- The pad lines a rigid cuff that holds the wearer's calf in a walking robot.
- Cuff, seen along the leg: a 44 mm flat on the robot's link, a corner of 48 mm inside radius, a 40 mm flat behind the calf, then a second corner that turns 75 degrees and ends in an 8 mm lip. It is 88 mm wide. Three slots along the curve lighten the half next to the lip, each 16 mm wide, at a pitch of 26 mm. They run from 3 mm past the middle of the back flat through 72 degrees of the second corner.
- Facing inner sides are 136 mm apart. A calf 115 mm wide must fit.
- Four countersunk M4 screws hold the cuff to the link, at 30 mm either way along the leg and 14 mm either way across, from the middle of the first flat. They are undone whenever the cuff is moved, with the pad left in place.
- Load: up to 200 N from the calf as the leg swings. Worn over clothing for hours.
- Eight a year.

Skin comfort and access to four screws settle this piece. Padded fabric, 6 mm thick, follows the whole inner face of the cuff, lip included, and keeps the metal 6 mm away from the leg. Two layers leave 136 − 12 = 124 mm for the calf.

Over the back of the calf the pad spreads 200 N on about 88 by 124 mm, less some 27 cm² that lie over the cuff's slots. That leaves 82 cm², or 2.4 N/cm², so it need not be thicker.

An M4 countersunk head is 9 mm across. A 10 mm hole over each screw lets head and key through, and the pad can stay bonded when the cuff is moved. The pad's corners are rounded to 6 mm, because square corners of cloth lift first.

It is cut flat to an 88 mm strip and laid into the cuff. The fabric takes the curve by itself, so no form tool is needed.

CAD program (CadQuery, mm):

```python
"""Calf pad.

The origin lies on the link's face, level with the middle of the first flat: x to the rear, z along the leg, the calf toward -y.
The pad begins at y = -5.76, past 1 mm washers and the cuff's 4.76 mm sheet.
"""

from math import cos, radians, sin
import cadquery as cq

PADDING = 6
CUFF_SPACER, CUFF_ROW = (12, 1), 14  # washers between link and cuff (diameter, thickness); the screws' distance across from the middle
FOUR_SCREWS = [(x, y) for x in (-30, 30) for y in (-CUFF_ROW, CUFF_ROW)]
CALF_CUFF = dict(width=88, half=68, corner=48, sheet=4.76, seat=CUFF_SPACER[1], screws=FOUR_SCREWS)
CUFF_FLAT = 44
CUFF_TURN = 75
CUFF_LIP = 8
PAD_HOLE = 10


def polar(radius, angle):
    return cq.Vector(radius * cos(radians(angle)), radius * sin(radians(angle)))


def back_flat(cuff):
    return 2 * (cuff["half"] - cuff["corner"])


def shell_face(cuff):
    return cuff["seat"] + cuff["sheet"]


cuff = CALF_CUFF
depth = shell_face(cuff)
outer = cuff["corner"]
inner = outer - PADDING

# centres of the two bends
bend_x = CUFF_FLAT / 2
first_y = -depth - outer
second_y = first_y - back_flat(cuff)

# ends of the second bend and of the lip
second = cq.Vector(bend_x, second_y)
lip = polar(CUFF_LIP, -90 - CUFF_TURN)
outer_end = second + polar(outer, -CUFF_TURN)
inner_end = second + polar(inner, -CUFF_TURN)
outer_tip = outer_end + lip
inner_tip = inner_end + lip

pad = (
    cq.Workplane("XY")
    .moveTo(-CUFF_FLAT / 2, -depth)
    .lineTo(bend_x, -depth)
    .tangentArcPoint((bend_x + outer, first_y), relative=False)
    .lineTo(bend_x + outer, second_y)
    .tangentArcPoint((outer_end.x, outer_end.y), relative=False)
    .lineTo(outer_tip.x, outer_tip.y)
    .lineTo(inner_tip.x, inner_tip.y)
    .lineTo(inner_end.x, inner_end.y)
    .tangentArcPoint((bend_x + inner, second_y), relative=False)
    .lineTo(bend_x + inner, first_y)
    .tangentArcPoint((bend_x, -depth - PADDING), relative=False)
    .lineTo(-CUFF_FLAT / 2, -depth - PADDING)
    .close()
    .extrude(cuff["width"] / 2, both=True)
)
pad = pad.edges().filter(lambda edge: abs(edge.Length() - PADDING) < 0.01).fillet(6)

holes = (
    cq.Workplane("XZ", origin=(0, -depth, 0))
    .pushPoints([(across, along) for along, across in cuff["screws"]])
    .circle(PAD_HOLE / 2)
    .extrude(PADDING)
)

result = pad.cut(holes)
```
